A rotary dough cutter hangs in two spring hooks, which press it up against a roller. Its shaft is wanted, 1,500 a year. Datum: midway between the two uprights; x to the right.

- The uprights' inner faces are at x = ±103.5.
- The hooks are of 2.5 mm wire, with an inside radius of 2.53 mm, and stand at x = ±93.45. They lift with 18 N on the left and 23 N on the right. They are the shaft's only bearings, and must also locate it endways.
- The aluminium cutter is cast round the shaft from x = −49 to 71.
- A small gear, bored to suit, is held by a 2 mm cross pin at x = −78.5. Its hub is 12 mm across.
- The shaft is lifted out for washing and touches dough.

Washing and dough settle the material: 303 stainless, as bright bar, so that most of the length needs no turning.

The hooks fit a 5 mm neck. I use 6 mm bar and turn a groove 5 mm across at each hook; the half-millimetre shoulders keep the shaft from wandering. The grooves are 3 mm wide for 2.5 mm wire. The wire is round, and only 2 mm wide where the shoulders' edges meet it, which leaves 1 mm of end play, half a millimetre each way.

The longest free length is on the left, 44 mm from the hook to the cutter. There 18 N makes 0.8 N m, or 38 MPa in a 6 mm shaft, and bends it by only about 0.04 mm, so the gear stays in mesh.

At 204 mm long the shaft ends 1.5 mm short of each upright. One 2 mm hole takes the gear's pin, and the ends are chamfered to find the gear's bore.

The model, in CadQuery:

```python
"""Cutter shaft. z runs to the right from the middle of the frame."""

import cadquery as cq

FRAME_X, FRAME_HALF = -11, 103.5
PINION_X = -101.5
PINION_W = 7
PINION_HUB_L = 10
PINION_PIN_D = 2
PINION_PIN_X = PINION_X + PINION_W + PINION_HUB_L / 2
CUTTER_SHAFT_D, CUTTER_SHAFT_L, GROOVE_D, GROOVE_W = 6, 204, 5, 3
WIRE_D = 2.5
COILS = 3
COIL_PITCH = 2.9
TAIL_OFF = WIRE_D / 2 + 0.1  # from the upright's inner face
HOOK_OFF = TAIL_OFF + COILS * COIL_PITCH

shaft = (
    cq.Workplane("XY")
    .circle(CUTTER_SHAFT_D / 2)
    .extrude(CUTTER_SHAFT_L / 2, both=True)
    .faces("<Z or >Z")
    .edges()
    .chamfer(0.5)
)

grooves = (
    cq.Workplane("XZ")
    .pushPoints([(GROOVE_D / 2 + 1, s * (FRAME_HALF - HOOK_OFF)) for s in (-1, 1)])
    .rect(2, GROOVE_W)
    .revolve(360, (0, 0, 0), (0, 1, 0))
)

pin_hole = (
    cq.Workplane("YZ", origin=(0, 0, PINION_PIN_X - FRAME_X))
    .circle(PINION_PIN_D / 2)
    .extrude(CUTTER_SHAFT_D, both=True)
)

result = shaft.cut(grooves).cut(pin_hole)
```
